- Right side of a folding armchair: two legs, an arm and the wall between. 5,000 a year, used in sun and rain.
- Datum: floor under the front leg's front face. "In" is from the outer face.
- 6 mm rivets run front to back through legs centred 17.5 and 393.5 back, at heights 72.9 and 436.8, 27.7 in.
- Low rivets carry 12 mm bars, high ones 3 mm links. Both start 0.8 behind the leg's middle and need guiding.

- Open, a seat rail rests on the side. Its underside slopes 43°, rising outward, and is 438.4 high at 47.4 in.
- A 25 mm tab on the rail slides in the rear leg.
- The back's 31.7 mm square hub turns 15° between stops, centred 427 back and 662.5 high; 28 N·m. Its 14.2 mm round nose turns in the side's wall.
- Arm loads: 750 N down, 400 N sideways.

One injection moulding in UV-stabilised, glass-filled polypropylene gives legs, arm, stops and pivot together and needs no paint outdoors. Without the stabiliser, the sun would make it brittle.

The tool opens sideways, so each leg is an H: a 3 mm web between 4.5 mm flanges, drafted 0.6° both ways. The channel is 26 mm wide: its rear half takes a 12 mm bar that starts 0.8 mm behind the middle, and its full width guides the 25 mm tab. The rivet holes cross the draw and are drilled afterwards.

Lugs on the web leave 3.4 mm for each link and 12.4 mm for each bar's foot, so no loose spacers are needed. Ledges reach 13 mm inward and slope at 43° to meet the rail flat; R15 blends them into their flanges.

The sideways arm load turns the corner where the front flange sweeps up into the arm, so the blends there are R12 and R20. Behind the rear leg the flanges close a 32 mm square box, whose walls stop the hub. A 14.3 mm hole in its web carries the hub's nose.

The model, in FreeCAD:

```python
"""Right side. It lies with its outer face up: x runs back from the front leg's face, y up from the floor,
and z outward from the middle of the web, which is 17.5 in from the outer face."""

import FreeCAD as App
import Part
from FreeCAD import Vector
from math import acos, atan2, cos, degrees, radians, sin, tan

HALF_WIDTH, FLANGE_W, FOOT_TAPER, TAPER_Z = 250, 38, 3, 410
WEB_X, WEB, DRAFT = 232.5, 3, 0.6
WALL = 4.5  # the flanges carry the arms and the back; thicker ones would sink and leave voids
RIB = 3  # thinner than the flanges that it crosses, against sink marks
LEG_D, REAR_LEG = 35, 376
RIB_Z, KNEE_Z, ARM_Z, ARM_FRONT = 418, 482, 683, 116
BOX = 32  # the pocket behind the arm
VENT, VENT_LAST, VENT_PITCH, VENT_ROWS = 6, (317, 494), (51, 57.5), (5, 4, 4)
CORNER_R, ROOT_R, EDGE_R = 1, 0.8, 0.5
KNEE_R, SWEEP_R, RIB_R, BOX_R = 12, 20, 3, 3  # blends where the arm's and the back's loads turn a corner
LEDGE, LEDGE_T, LEDGE_H, LEDGE_R = 13, 3.2, 32, 15  # the open stop under each end of a rail, blended into its flange
SPRUE, SPRUE_Z = 6, 445  # a dimple behind the seat's rail, where the sprue is drilled off
LUG_T, LUG_H, LUG_L, LUG_PLAY = 2.6, 18, 16, 0.2  # lugs in the legs' channels guide the bars' feet and the links
BAR_W = 30
BAR_T = 12
BAR_L, BAR_ANGLE, CROSS_Z = 562, 43, 270
FOOT_PIN, LINK_PIN = (-297, 7.5), (173, 5)
FOOT_R = 8  # lets the bar turn in the leg's channel
LINK_L = 109
LINK_T = 3
LEG_HOLE = 6.2
WASHER = 1.6
NOSE_HOLE = 14.3


def on_bar(along, across):
    """A place on a bar that rises to the right, as (distance from the chair's middle, height). Along and across start at the bars' crossing."""
    a = radians(BAR_ANGLE)
    return along * cos(a) - across * sin(a), CROSS_Z + along * sin(a) + across * cos(a)


def plate(y, z, width, height):
    """A rectangular plate, 1 thick, centred on a place in the side's plane."""
    return Part.makeBox(width, height, 1, Vector(y - width / 2, z - height / 2, 0))


def rounded(plate, radius, *areas):
    """Rounds the corners of a plate that lie in the rectangles (y0, z0, y1, z1), or all of them if none is given."""
    corners = []
    for edge in plate.Edges:
        p = edge.CenterOfMass
        chosen = not areas or any(y0 < p.x < y1 and z0 < p.y < z1 for y0, z0, y1, z1 in areas)
        if chosen and edge.BoundBox.ZLength > 0.5:
            corners.append(edge)
    return plate.makeFillet(radius, corners) if corners else plate


def contour(plate):
    """The outline of a plate's lower face."""
    return min(plate.Faces, key=lambda f: f.CenterOfMass.z).OuterWire


def drafted(wire, start, length, taper=DRAFT):
    """A solid that begins with an outline at z = start and narrows along its length, which may be negative."""
    end = wire.makeOffset2D(-abs(length) * tan(radians(taper))).Wires[0]
    return Part.makeLoft(
        [wire.translated(Vector(0, 0, start)), end.translated(Vector(0, 0, start + length))], True, True
    )


def along_x(points, start, length):
    """Extrudes a section, given as (y, z) points, from x = start."""
    corners = [Vector(start, y, z) for y, z in points]
    return Part.Face(Part.makePolygon(corners + corners[:1])).extrude(Vector(length, 0, 0))


INNER_X, REAR_FACE = HALF_WIDTH - FLANGE_W, REAR_LEG + LEG_D
CROSSES = (LEG_D / 2, REAR_LEG + LEG_D / 2)  # the middle of the front and of the rear legs
MIDDLE = REAR_FACE / 2
BAR_FOOT = FOOT_PIN[0] - FOOT_R
BAR_TOP = BAR_FOOT + BAR_L
RAIL_AT = BAR_TOP + BAR_T / 2
PIN_X, LOW_Z = -on_bar(*FOOT_PIN)[0], on_bar(*FOOT_PIN)[1]
LINK_X, LINK_Z = on_bar(*LINK_PIN)
LINK_ANGLE = degrees(acos((PIN_X - LINK_X) / LINK_L))
HIGH_Z = LINK_Z + LINK_L * sin(radians(LINK_ANGLE))
PIVOT_Y, PIVOT_Z = REAR_FACE + BOX / 2, ARM_Z - WALL - BOX / 2
drilled = True
hand = 1

inside, outside = INNER_X - WEB_X, HALF_WIDTH - WEB_X
box_rear, box_low, reach, low = REAR_FACE + BOX + WALL, ARM_Z - BOX - 2 * WALL, 1 - inside, -2 * WALL
lean = reach * tan(radians(DRAFT))

# the arm's front is an arc that leaves the top at a right angle and ends at the knee
arc_r = (ARM_FRONT**2 + (ARM_Z - KNEE_Z) ** 2) / (2 * ARM_FRONT)
half_arc = atan2(ARM_Z - KNEE_Z, arc_r - ARM_FRONT) / 2
straight = Part.makePolygon([
    Vector(y, z, 0)
    for y, z in [(0, KNEE_Z), (0, low), (LEG_D, low), (LEG_D, RIB_Z), (REAR_LEG, RIB_Z), (REAR_LEG, low), (REAR_FACE, low),
                 (REAR_FACE, box_low), (box_rear, box_low), (box_rear, ARM_Z), (ARM_FRONT, ARM_Z)]
])
arc = Part.Arc(
    Vector(ARM_FRONT, ARM_Z, 0),
    Vector(ARM_FRONT - arc_r * (1 - cos(half_arc)), ARM_Z - arc_r * sin(half_arc), 0),
    Vector(0, KNEE_Z, 0),
).toShape()
outline = Part.Wire(straight.Edges + [arc])

sill, head = RIB_Z + RIB, ARM_Z - WALL
openings = [(y, (RIB_Z + low + WALL) / 2, LEG_D - 2 * WALL, RIB_Z - low - WALL) for y in CROSSES]
openings += [(y, (sill + head) / 2, LEG_D - 2 * WALL, head - sill) for y in CROSSES]
openings += [(MIDDLE, (sill + head) / 2, REAR_LEG - LEG_D, head - sill), (PIVOT_Y, PIVOT_Z, BOX, BOX)]
arm_front = Part.makeCylinder(arc_r + WALL, 3, Vector(ARM_FRONT - arc_r, ARM_Z, -1))
pockets = []
for opening in openings:
    pocket = plate(*opening).cut(arm_front)
    pocket = rounded(
        pocket,
        CORNER_R,
        (ARM_FRONT, low, REAR_FACE - 1, ARM_Z),
        (0, low, LEG_D, 0),
        (2 * WALL, KNEE_Z, LEG_D - 1, ARM_Z),
    )
    pocket = rounded(pocket, BOX_R, (REAR_FACE - 1, box_low, box_rear, ARM_Z))
    # the front leg's flanges take the arm's sideways load
    pocket = rounded(pocket, KNEE_R, (0, KNEE_Z - WALL, 2 * WALL, KNEE_Z))
    pocket = rounded(pocket, SWEEP_R, (LEG_D - 1, KNEE_Z, LEG_D + 1, ARM_Z))
    pocket = rounded(pocket, RIB_R, (0, RIB_Z - 1, LEG_D + 1, sill + 1))
    pockets.append(pocket)

edge = contour(rounded(Part.Face(outline).extrude(Vector(0, 0, 1)), 2 * CORNER_R))
side = drafted(edge, 0, reach).fuse(drafted(edge, 0, -reach))

# channels and holes, alike from both faces
cores = []
for pocket in pockets:
    mouth = contour(pocket).makeOffset2D(lean).Wires[0]
    core = drafted(mouth, -reach, reach - WEB / 2)
    root_face = max(core.Faces, key=lambda f: f.CenterOfMass.z)
    cores.append(core.makeFillet(ROOT_R, root_face.Edges))
for row, count in enumerate(VENT_ROWS):
    for k in range(count):
        vent = plate(VENT_LAST[0] - k * VENT_PITCH[0], VENT_LAST[1] + row * VENT_PITCH[1], VENT, VENT)
        cores.append(drafted(contour(rounded(vent, 1)), -WEB / 2, WEB / 2, taper=3))
side = side.cut(cores + [core.mirror(Vector(0, 0, 0), Vector(0, 0, 1)) for core in cores])

# seen from the front, the legs taper below the panel
side = side.common(
    along_x(
        [(low - 1, outside - FOOT_TAPER), (low - 1, inside + FOOT_TAPER), (TAPER_Z, inside), (ARM_Z + 1, inside),
         (ARM_Z + 1, outside), (TAPER_Z, outside)],
        -1,
        box_rear + 2,
    )
)
rims = [
    f for f in side.Faces
    if isinstance(f.Surface, Part.Plane) and abs(f.normalAt(0, 0).z) > 0.99 and abs(f.CenterOfMass.z) > WEB
]
side = side.makeFillet(EDGE_R, [e for f in rims for e in f.Edges])

# a sole shuts the front leg's inner channel
sole = plate(CROSSES[0], 0, LEG_D - WALL, 2 * RIB)
side = side.fuse(drafted(contour(sole), 0, inside + FOOT_TAPER + 2 * EDGE_R))
# the other channels run out at the floor
side = side.cut(
    along_x([(0, 0), (lean, reach), (2 * low, reach), (2 * low, -reach), (lean, -reach)], -1, REAR_FACE + 2)
)

rail_x, rail_z = on_bar(RAIL_AT, -BAR_W / 2)
root, tip = inside + EDGE_R, inside - LEDGE
top, nose = (rail_z + (WEB_X + x - rail_x) * tan(radians(BAR_ANGLE)) for x in (root, tip))
# sloped like the underside of the rail
ledge = along_x(
    [(TAPER_Z - LEDGE_H, root), (top - LEDGE_H, root), (nose - WALL, tip), (nose, tip), (top, root), (KNEE_Z, root),
     (KNEE_Z, 0), (TAPER_Z - LEDGE_H, 0)],
    -LEDGE_T,
    2 * LEDGE_T,
)
blends = [
    e for e in ledge.Edges
    if top - LEDGE_H - 1 < e.CenterOfMass.y < top + 1 and abs(e.CenterOfMass.z - root) < 1 and abs(e.CenterOfMass.x) < 1
]
ledge = ledge.makeFillet(LEDGE_R, blends)
ledge = ledge.common(drafted(contour(plate(0, 0, LEDGE_T, 2 * ARM_Z)), root, -2 * LEDGE))
for y in (LEG_D - WALL / 2, REAR_LEG + WALL / 2):
    side = side.fuse(ledge.translated(Vector(y, 0, 0)))

# a link runs between two lugs, a bar's foot between a lug and a flange
near, far = WASHER / 2 - LUG_PLAY - LUG_T / 2, WASHER / 2 + LUG_PLAY + LUG_T / 2
lugs = [(y + hand * at, z) for y in CROSSES for at, z in ((near, LOW_Z), (near, HIGH_Z), (far + LINK_T, HIGH_Z))]
side = side.fuse([
    drafted(contour(rounded(plate(y, z, LUG_T, LUG_H), CORNER_R)), -WEB / 2, -LUG_L) for y, z in lugs
])

side = side.cut(Part.makeCylinder(NOSE_HOLE / 2, 2 * WEB, Vector(PIVOT_Y, PIVOT_Z, -WEB)))
if drilled:
    for y in CROSSES:
        for z in (LOW_Z, HIGH_Z):
            start = Vector(y - LEG_D / 2 - 1, z, PIN_X - WEB_X)
            side = side.cut(Part.makeCylinder(LEG_HOLE / 2, LEG_D + 2, start, Vector(1, 0, 0)))
    dimple = Part.makeCone(SPRUE / 2, 0, 0.3 * SPRUE, Vector(MIDDLE, SPRUE_Z, -WEB / 2), Vector(0, 0, 1))
    side = side.cut(dimple)

result = side
Part.show(result)
```
